- Closes the cable opening on top of a robot's turret, and holds the two fittings through which the cables leave.
- The turret has a flat seat, 75 × 117 mm with 9 mm corners. Its opening is 50 × 86 mm, in the middle, and is left as cast. Four M5 threads lie on a 55 × 101 mm rectangle.
- Two fittings stand side by side along the opening: a swivelling conduit fitting, 46 mm across, and a cable gland, 42 mm across its corners. Both have M32 threads 8 mm long.
- Their locknuts, 42 mm across the corners and 4 mm high, must sit inside the opening.
- The conduit hangs in a free loop and tugs at its fitting whenever the arm moves.
- IP54, grinding dust. The plate must lift off with its fittings on.
- 200 a year.

The spacing of the two fittings is nearly fixed. Above the plate they need (46 + 42) / 2 = 44 mm between centres. Below it, the locknuts fit into the 86 mm opening only up to about 44 mm. So the holes are 44 mm apart, 22 mm each side of the middle. A nut's corner then comes within 0.2 mm of the opening's end, and a cast edge can stray by a millimetre. So each nut must be tightened with one of its flats, 36 mm across, toward that end, which leaves 21 - 18 = 3 mm.

Thickness is bounded too: an 8 mm thread less a 4 mm nut leaves 4 mm. I take 3.04 mm sheet, which keeps nearly a millimetre of thread beyond the nut.

The plate is flat, so laser cutting does all of it without tooling. 5052-H32 aluminium doesn't rust where the paint is scratched. The outline is 74 × 116 mm, half a millimetre inside the seat all round, with the same 9 mm corners. Each M32 hole is 32.3 mm.

Four 5.5 mm holes take the M5 screws near the corners, outside the opening, so the plate bears on the seat all round and can be sealed there.

The part in CadQuery (millimetres):

```python
"""Cable plate."""

import cadquery as cq

CLEAR = {3: 3.4, 4: 4.5, 5: 5.5, 6: 6.6, 8: 9, 10: 11, 12: 13.5}  # ISO 273, medium
OUTLET_L = 74
OUTLET_W = 116
OUTLET_T = 3.04
OUTLET_LAP = 15
OUTLET_GLAND_Y = 22
GLAND_HOLE = 32.3

result = (
    cq.Workplane("XY")
    .box(OUTLET_L, OUTLET_W, OUTLET_T, centered=(True, True, False))
    .edges("|Z")
    .fillet(9)
    .faces(">Z")
    .workplane(origin=(0, 0, OUTLET_T))
    .rarray(OUTLET_L - OUTLET_LAP - 4, OUTLET_W - OUTLET_LAP, 2, 2)
    .hole(CLEAR[5])
    .pushPoints([(0, OUTLET_GLAND_Y), (0, -OUTLET_GLAND_Y)])
    .hole(GLAND_HOLE)
)
```
